Closing the far end of a ball-screw slide, this part holds the screw's tail bearing (19 mm outside, 5 mm wide, free to slide), which must be set to the nut's line at assembly. From the body's underside and centre plane, the screw is at height 26; the 87 mm wide body has M5 threads at (±35.5, 26) and (±33, 10); two bumpers on M3 screws at (±18.5, 26) can bring 5,000 N in a crash; and the cover above, 56 mm high inside, has M3 screws at ±17 and ribs 4 × 9 mm at ±30, and must draw out past this part. From outside, a user must reach the nut's four screws (heads 8.5 mm, ±13.4 mm from the axis both ways) and a grease nipple 16 mm above the axis, and slide M2 square nuts into the body at (±41.3, 11) and (±41.3, 18); 1,500 a year, bolted over a flat bed.

This plate has many openings, so it is milled from 6061-T6 with its bearing seat and the screw holes through its face cut in one set-up; the cover's two M3 threads, in the top edge, take a second. The 19 mm seat runs through, so the bearing can slide as the screw warms.

The M5 screws pass through 5.8 mm holes, which give 0.4 mm of float for setting the bearing. The lower edge stays 0.4 mm up, so the bed never stops that adjustment. The plate is 7 mm thick, with 4 mm under the sunk heads. The upper screws, level with the bumpers, are 17 mm from them, which keeps the crash's bending arm short; the stress there is still to be tested.

Holes of 9.5 mm pass the nut's screws, and one of 8 mm passes a grease nozzle. Notches 5 × 9.5 mm let the ribs through, and four slots 2.5 × 5.5 mm admit the square nuts, so the plate stays on for service.

The part in build123d (millimetres):

```python
"""End plate. Origin on the face that meets the base, level with its underside."""

import math
from build123d import *

PITCH = {2.5: 0.45, 3: 0.5, 4: 0.7, 5: 0.8, 6: 1.0}  # ISO metric coarse
DRILL_POINT = 140
RUN_OUT = 3  # pitches drilled past a blind thread
EDGE = 0.4  # broken edges of the milled pieces
AXIS_Z = 26
BASE_W = 87
BEVEL_W, BEVEL_H = 4, 5
SIDE_SLOT_Z = (11, 18)
SIDE_SLOT = (2.2, 1.3, 4.3, 1.8)  # opening, lip, room and its depth, for DIN 562 M2 square nuts
COVER_T, COVER_TOP, COVER_FLAT, COVER_R, COVER_ANGLE = 2, 58, 60, 20, 39
COVER_SCREW_SPAN = 34
COVER_THREAD = 7  # M3, in the plate's top edge
RIB_SPAN, RIB_T, RIB_H = 60, 4, 9  # two ribs under the shoulders bear a leaning hand
END_PLATE_T = 7
PLATE_H, PLATE_FLAT, PLATE_R, PLATE_CORNER_R = COVER_TOP - COVER_T, COVER_FLAT - 1, COVER_R - COVER_T, 1
END_SCREW_UPPER, END_SCREW_LOWER = (35.5, AXIS_Z), (33, 10)  # the upper pair is level with the bumpers
END_HOLE_D, END_SINK_D, END_SINK = 5.8, 11, 3  # for M5 button heads; the plate floats on them until it is set to the nut's line
END_PLATE_CLEAR = 0.4  # its lower edge stays off the user's bed wherever it is set
KEY_HOLE_D, GREASE_HOLE_D = 9.5, 8  # the nut's screws and a pointed grease nozzle pass through the end plate
RIB_NOTCH_W, RIB_NOTCH_H = RIB_T + 1, RIB_H + 0.5  # the cover draws out through these, under the user's load
NUT_WINDOW_W, NUT_WINDOW_H = 2.5, 5.5  # the sensors' nuts slide through these into the side slots
NUT_PCD = 38
PORT_R = 16
TAIL_BEARING = (10, 19, 5)
BUMPER_Y = 18.5
SIDE_ROOM_Y = BASE_W / 2 - SIDE_SLOT[1] - SIDE_SLOT[3] / 2


def both_sides(*points):
    """Points (y, z) of a section with their mirror images."""
    return [(side * y, z) for y, z in points for side in (-1, 1)]


def grid(xs, span):
    """Two rows of points (x, y), span apart."""
    return [(x, side * span / 2) for side in (-1, 1) for x in xs]


def row(middle, pitch, count):
    return [middle + (k - (count - 1) / 2) * pitch for k in range(count)]


def square(span):
    return grid(row(0, span, 2), span)


END_SCREWS = both_sides(END_SCREW_UPPER, END_SCREW_LOWER)
NUT_WINDOWS = both_sides(*[(SIDE_ROOM_Y, z) for z in SIDE_SLOT_Z])
RIBS = both_sides((RIB_SPAN / 2, PLATE_H))
END_BUMPERS = both_sides((BUMPER_Y, 0))
NUT_SCREWS = square(NUT_PCD * math.cos(math.radians(45)))
UP = Rot(0, 0, 0)
TO_MOTOR = Rot(0, -90, 0)
TO_END = Rot(0, 90, 0)
BELOW = (Align.CENTER, Align.CENTER, Align.MAX)


def level(points, z, way=UP, x0=0):
    """Places at points (x, y) on a level face."""
    return [Pos(x0 + x, y, z) * way for x, y in points]


def across(points, x, way, z0=0):
    """Places at points (y, z) on a face across the travel."""
    return [Pos(x, y, z0 + z) * way for y, z in points]


def bore(places, d, depth, lead_in=0):
    with Locations(*places):
        Cylinder(d / 2, depth, align=BELOW, mode=Mode.SUBTRACT)
        if lead_in:
            Cone(d / 2, d / 2 + lead_in, lead_in, align=BELOW, mode=Mode.SUBTRACT)


def point_length(d):
    return d / 2 / math.tan(math.radians(DRILL_POINT / 2))


def drilled(places, d, depth, lead_in=0):
    bore(places, d, depth, lead_in)
    with Locations(*[place * Pos(0, 0, -depth) for place in places]):
        Cone(0, d / 2, point_length(d), align=BELOW, mode=Mode.SUBTRACT)


def tapped(places, size, thread, run_out=None):
    drilled(places, size - PITCH[size], thread + (run_out or RUN_OUT * PITCH[size]))
    bore(places, size, thread)


def mirrored(half):
    """The closed outline of a section from its right half, which runs upward."""
    return half + [(-y, z) for y, z in reversed(half)]


def end_edges(part, x):
    """The outer edges of the face across the travel at x."""
    faces = [f for f in part.faces().filter_by(Plane.YZ) if abs(f.center().X - x) < 1e-6]
    return max(faces, key=lambda f: f.area).outer_wire().edges()


def plate_outline(bottom=0):
    """The plate follows the base below and the cover above."""
    side, slope = BASE_W / 2, math.tan(math.radians(COVER_ANGLE))
    crown = PLATE_FLAT / 2 + PLATE_R * math.tan(math.radians(COVER_ANGLE / 2))
    with BuildSketch(Plane.YZ) as outline:
        Polygon(*mirrored([(side - BEVEL_W * (1 - bottom / BEVEL_H), bottom), (side, BEVEL_H), (side, PLATE_H - (side - crown) * slope), (crown, PLATE_H)]), align=None)
        fillet(outline.vertices().sort_by(Axis.Y)[:-2], PLATE_CORNER_R)
        fillet(outline.vertices().group_by(Axis.Y)[-1], PLATE_R)
    return outline.sketch


outline = plate_outline(END_PLATE_CLEAR)
with BuildPart() as plate:
    extrude(outline, END_PLATE_T, dir=(1, 0, 0))
    chamfer(end_edges(plate, 0) + end_edges(plate, END_PLATE_T), EDGE)
    with BuildSketch(Plane.YZ):
        with Locations(*RIBS):
            Rectangle(RIB_NOTCH_W, RIB_NOTCH_H, align=(Align.CENTER, Align.MAX))
        with Locations(*NUT_WINDOWS):
            SlotOverall(NUT_WINDOW_H, NUT_WINDOW_W, rotation=90)
    extrude(amount=END_PLATE_T, mode=Mode.SUBTRACT)
    bore(across([(0, 0)], 0, TO_MOTOR, AXIS_Z), TAIL_BEARING[1], END_PLATE_T, EDGE)
    bore(across(NUT_SCREWS, END_PLATE_T, TO_END, AXIS_Z), KEY_HOLE_D, END_PLATE_T, EDGE)
    bore(across([(0, PORT_R)], END_PLATE_T, TO_END, AXIS_Z), GREASE_HOLE_D, END_PLATE_T, EDGE)
    screws = across(END_SCREWS, END_PLATE_T, TO_END)
    bore(screws, END_HOLE_D, END_PLATE_T)
    bore(screws, END_SINK_D, END_SINK)
    bore(across(END_BUMPERS, 0, TO_MOTOR, AXIS_Z), 3, END_PLATE_T)
    tapped(level(grid([END_PLATE_T / 2], COVER_SCREW_SPAN), PLATE_H), 3, COVER_THREAD)

result = plate.part
```
